A compass card turns on a hard point, and this post holds that point up from the bowl's floor. The bought point is 1.5 mm in diameter and 8 mm long; its tip must stand 24 mm above the floor, which is 6 mm thick and tapped M5 right through, with the same liquid on both sides. The card's hub hangs round the post: its bore is 10.4 mm wide and its mouth lies 17.7 mm below the tip. A 5 mm jewel inside it has its lower face 3 mm below the tip. The hub tilts 10° about the tip in any direction and must not touch the post. The card bears with only 0.1 N, in alcohol and water, and no magnetic metal is allowed. One goes in each of 100 compasses a year.

The tilting hub sets the post's thickness. At 10° the mouth of its bore comes to 5.2 × cos 10° - 17.7 × sin 10° = 2.05 mm from the post's axis. A stem of 3.5 mm diameter leaves 0.3 mm.

The stem ends 20 mm above the floor, 4 mm below the tip, so the tilted jewel clears it. The point sits 4 mm deep in a 1.6 mm hole, soldered, and stands out 4 mm.

I turn the post from brass C360 hexagon bar. The bar's own 8 mm flats stay at the foot, 3 mm high, as a grip for the spanner and a shoulder on the floor. Below is 6 mm of M5 thread with a relief groove, so the shoulder seats fully. No seal is needed, as there is liquid on both sides.

A 1 mm fillet joins stem and hexagon.

The part in CadQuery (millimetres):

```python
"""Pivot."""

import math

import cadquery as cq

RELIEF = 1.5
PITCH = {2.5: 0.45, 4: 0.7, 5: 0.8, 6: 1, 8: 1.25, 10: 1}
FLOOR = -24
FLOOR_T = 6
PIVOT_D, PIVOT_HEX, PIVOT_HEX_H, PIVOT_TOP = 3.5, 8, 3, -4
POINT_L = 8
POINT_HOLE = 1.6


def stud(d, length):
    """A threaded end under a shoulder at z = 0, with its relief and chamfer."""
    deep = 0.7 * PITCH[d]
    root = d / 2 - deep
    return (
        cq.Workplane("XZ")
        .polyline([(0, 0), (0, -length), (root, -length), (d / 2, deep - length), (d / 2, -RELIEF), (root, -RELIEF), (root, 0)])
        .close()
        .revolve(360, (0, 0, 0), (0, 1, 0))
    )


PIVOT_H = PIVOT_TOP - FLOOR

pivot_stem = (
    cq.Workplane("XZ")
    .moveTo(0, PIVOT_H)
    .lineTo(PIVOT_D / 2 - 0.3, PIVOT_H)
    .lineTo(PIVOT_D / 2, PIVOT_H - 1)
    .lineTo(PIVOT_D / 2, PIVOT_HEX_H + 1)
    .tangentArcPoint((1, -1))
    .lineTo(0, PIVOT_HEX_H)
    .close()
    .revolve(360, (0, 0, 0), (0, 1, 0))
)

pivot = (
    cq.Workplane("XY")
    .polygon(6, PIVOT_HEX / math.cos(math.pi / 6))
    .extrude(PIVOT_HEX_H)
    .union(pivot_stem)
    .union(stud(5, FLOOR_T))
    .faces(">Z")
    .workplane()
    .hole(POINT_HOLE, POINT_L + PIVOT_TOP)
)

result = pivot
```
